Copper wire at 460 V and up to about 142 °C has to be kept off the steel walls of the slots in a motor's stator. Each slot is 76 mm long and, measured from the shaft axis, has a 2.5 mm mouth that ends at radius 29.2 mm, widens to 8.1 mm at 30.5 mm and to 15.6 mm at its floor at 44.5 mm, with 1 mm corners there; plastic end pieces offer a pocket 3.2 mm deep beyond each end of the slot. The wire is laid through the mouth by a needle after the insulation is in, and there are twelve slots in each of 8,000 motors a year, so 96,000 pieces.

The section is the same all along the slot, so I extrude it as an open channel and cut it to length. PPSU stays stiff well above 142 °C and is tough enough for the needle's knocks. Folded paper would be thinner, but it springs open and has to be cuffed at the ends.

The wall is 0.5 mm. It follows the slot's floor and flanks, then turns in behind the tooth tips, where wire would otherwise touch steel. The opening there is 2.9 mm, wider than the steel mouth, so the needle never catches the plastic.

The length is 82 mm. The 3 mm that stand out at each end fit the 3.2 mm pockets. With the wall's thickness they make a path of 3.5 mm along the surface from wire to steel.

The part in build123d (millimetres):

```python
"""Slot liner."""

from math import cos, radians, tan
from build123d import *

STACK_L = 76
TEETH, TOOTH_W, SLOT_MOUTH, SLOT_LIP, SLOT_FROM, SLOT_TO, SLOT_CORNER = 12, 8, 2.5, 29.2, 30.5, 44.5, 1
SLOT_STEP = 360 / TEETH
LINER_T = 0.5
LINER_MOUTH = 2.9
LINER_OVER = 3
LINER_L = STACK_L + 2 * LINER_OVER


def lean(depth, draft):
    return depth * tan(radians(draft))


def rounded(corners):
    """An outline through (x, y, corner radius) points."""
    with BuildSketch() as outline:
        with BuildLine():
            Polyline(*[c[:2] for c in corners], close=True)
        make_face()
        for x, y, r in corners:
            if r:
                fillet(outline.vertices().sort_by_distance((x, y, 0))[0], r)
    return outline.sketch


def both_sides(right):
    return right + [(-x, y, r) for x, y, r in reversed(right)]


def slot_half_width(r):
    """Between two parallel-sided teeth, at r along the slot's middle."""
    return lean(r, SLOT_STEP / 2) - TOOTH_W / 2 / cos(radians(SLOT_STEP / 2))


room = rounded(both_sides([(SLOT_MOUTH / 2, SLOT_LIP, 0), *[(slot_half_width(r), r, SLOT_CORNER) for r in (SLOT_FROM, SLOT_TO)]]))
with BuildPart() as liner:
    with BuildSketch():
        add(room)
        offset(amount=-LINER_T, mode=Mode.SUBTRACT)
        with Locations((0, SLOT_LIP)):
            Rectangle(LINER_MOUTH, 4 * LINER_T, mode=Mode.SUBTRACT)
    extrude(amount=LINER_L)

result = liner.part
```
